Background: a mobile robot's drive electronics sit behind a hatch in its back. This part carries them.

Datum: the middle of its four fixing points, seen from the hatch.
- Fixing: M6 threads at 150 mm left and right, 44 mm up and down, on two uprights.
- Units to carry, each on M3 screws: controller 120 x 80 mm (holes 110 x 70), motor driver 85 x 63 (78 x 56), contactor 32 x 56 (two holes 48 apart), fuse block 44 x 80 (72 apart), battery guard 68 x 34 (60 apart).
- The first four must be reachable with a straight screwdriver through a hatch opening 304 mm wide.
- Room: 57 mm below the datum, above a battery strap, and 60 mm toward the hatch.
- The units' undersides must not touch metal.
- Door-sill jolts; dry.
- 30 a year.

Four units side by side take 281 mm, or 293 mm with 4 mm gaps, which just fits behind the 304 mm opening. The fifth doesn't fit in that row, so it needs a second surface.

A channel gives both. Its back is 320 mm wide and carries the row, and two 40 mm flanges along the long edges stiffen it between the uprights. The battery guard stands on the upper flange. The side toward the hatch is open, so the screws of the row face the mechanic. Overall height is 106 mm, which leaves 4 mm above the battery strap.

I use 1.52 mm 5052 aluminium, which folds without cracking at a 1.6 mm inside radius. It is laser-cut and folded twice, with no tooling of its own.

Fourteen 4.2 mm holes take press-in M3 standoffs, 8 mm long, which hold the units 6.5 mm off the metal. Four 6.6 mm holes take the M6 screws.

CAD program (build123d, mm):

```python
"""Control box."""

from build123d import *

SIDES = (-1, 1)  # seen from the hatch, -1 is left or down
CORNERS = [(sx, sy) for sy in SIDES for sx in SIDES]
UP = (Align.CENTER, Align.CENTER, Align.MIN)
LIGHT_SHEET = 1.52
CLEAR = {3: 3.4, 4: 4.5, 5: 5.5, 6: 6.6, 8: 9}  # clearance holes, ISO 273 medium
STANDOFF_HOLE = 4.2
grid = lambda w, h: [(sx * w / 2, sy * h / 2) for sx, sy in CORNERS]
spots = lambda at, holes: [(at[0] + x, at[1] + y) for x, y in holes]
UPRIGHT_X = 150
BOX_W, BOX_H, BOX_DEEP, ALU_BEND = 320, 106, 40, 1.6
BOX_SCREWS = grid(2 * UPRIGHT_X, 88)
BOARD_AT, BOARD_HOLES = (86.5, 0), grid(110, 70)
DRIVER_AT, DRIVER_HOLES = (-20, 0), grid(78, 56)
CONTACTOR_AT, CONTACTOR_HOLES = (-82.5, 0), [(0, -24), (0, 24)]
FUSES_AT, FUSES_HOLES = (-124.5, 0), [(0, -36), (0, 36)]
BOX_STANDOFFS = [*spots(BOARD_AT, BOARD_HOLES), *spots(DRIVER_AT, DRIVER_HOLES), *spots(FUSES_AT, FUSES_HOLES), *spots(CONTACTOR_AT, CONTACTOR_HOLES)]
GUARD_AT, GUARD_HOLES = (70, 22), [(-30, 0), (30, 0)]  # the battery guard stands on the upper flange: to the left of the middle, and out from the floor


def upstand(height, t, radius):
    """The section of an edge folded up: its bend starts at the origin and runs to +x."""
    with BuildSketch() as section:
        Polygon((-1, 0), (radius + t, 0), (radius + t, height), (radius, height), (radius, t), (-1, t), align=None)
        for (x, z), r in (((radius + t, 0), radius + t), ((radius, t), radius)):
            fillet([v for v in section.vertices() if abs(v.X - x) + abs(v.Y - z) < 1e-6], r)
    return section.sketch


floor = BOX_H - 2 * (ALU_BEND + LIGHT_SHEET)
with BuildPart() as box:
    Box(BOX_W, floor, LIGHT_SHEET, align=UP)
    for s in SIDES:
        with BuildSketch(Plane((0, s * floor / 2, 0), (0, s, 0), (s, 0, 0))):
            add(upstand(BOX_DEEP, LIGHT_SHEET, ALU_BEND))
        extrude(amount=BOX_W / 2, both=True)
    for places, d in ((BOX_SCREWS, CLEAR[6]), (BOX_STANDOFFS, STANDOFF_HOLE)):
        with Locations(*places):
            Hole(d / 2)
    with Locations(Plane.XZ.offset(-BOX_H / 2)), Locations(*[(-x, y) for x, y in spots(GUARD_AT, GUARD_HOLES)]):
        Hole(STANDOFF_HOLE / 2, 2 * LIGHT_SHEET)

result = box.part
```
